The rear end of a rock drill's feed beam needs a closing plate, one per rig, 120 a year.

Datum is the beam's axis, y across and z up. The beam's end has M8 threads at y = ±88, z = ±95, and is 210 mm high over its rails. The feed cylinder's rod is held by an M20 bolt on the datum and pushes backward with 40 kN, or 48 kN at the relief valve. A rope's M20 stud passes through at y = -54, z = 80.5 and pulls forward with 20 kN. Behind it sits a bumper of bent plate; its outer faces are at y = ±118 and it is 130 mm high.

The plate comes off whenever the cylinder is changed. Drilling mud gets everywhere.

The rod's push bends the plate between the two columns of M8 bolts, 176 mm apart. Leaving out the rope's help, that is 40,000 × 176 / 4 = 1.76 million N mm. The strip over the beam's height, less the 22 mm hole, is 188 mm wide. At 15 mm thickness it sees 250 MPa, and 300 MPa at the relief valve. A 12 mm plate would reach 390 MPa, above the yield of S355, so 15 mm it is.

The plate is 250 mm wide, which leaves 7 mm beside the bumper for its weld. It ends 5 mm below the beam and stands 155 mm above it.

Four 9 mm holes take the M8 bolts. The rod's bolt and the rope's stud have 22 mm each.

It is laser-cut flat and painted after the bumper is welded on.

CAD program (CadQuery, mm):

```python
"""Beam tail plate."""

import cadquery as cq

SHEAVE_W = 24
CRADLE_H = 180
SADDLE_T = 12
SHOE_H = 66
LIP_Z = 95
BEAM_Z = CRADLE_H / 2 + SADDLE_T + SHOE_H / 2 + LIP_Z
FEED_TAIL_T = 15
FEED_RAM_Z = BEAM_Z
FEED_BAR_Z = BEAM_Z + 43
FEED_BAR_T = 25
FEED_ROPE_Z = FEED_BAR_Z + FEED_BAR_T + (SHEAVE_W + 1) / 2
DEAD_END_Y = -54
CLEAR = {6: 6.6, 8: 9, 12: 13.5, 16: 17.5, 20: 22, 24: 26}


def make_beam_tail_plate():
    return (
        cq.Workplane("YZ")
        .center(0, (260 - 110) / 2)
        .rect(250, 260 + 110)
        .extrude(FEED_TAIL_T)
        .edges("|X")
        .fillet(20)
        .copyWorkplane(cq.Workplane("YZ"))
        .pushPoints([(0, FEED_RAM_Z - BEAM_Z), (DEAD_END_Y, FEED_ROPE_Z - BEAM_Z)])
        .circle(CLEAR[20] / 2)
        .cutBlind(FEED_TAIL_T)
        .copyWorkplane(cq.Workplane("YZ"))
        .rarray(176, 2 * LIP_Z, 2, 2)
        .circle(CLEAR[8] / 2)
        .cutBlind(FEED_TAIL_T)
    )


result = make_beam_tail_plate()
```
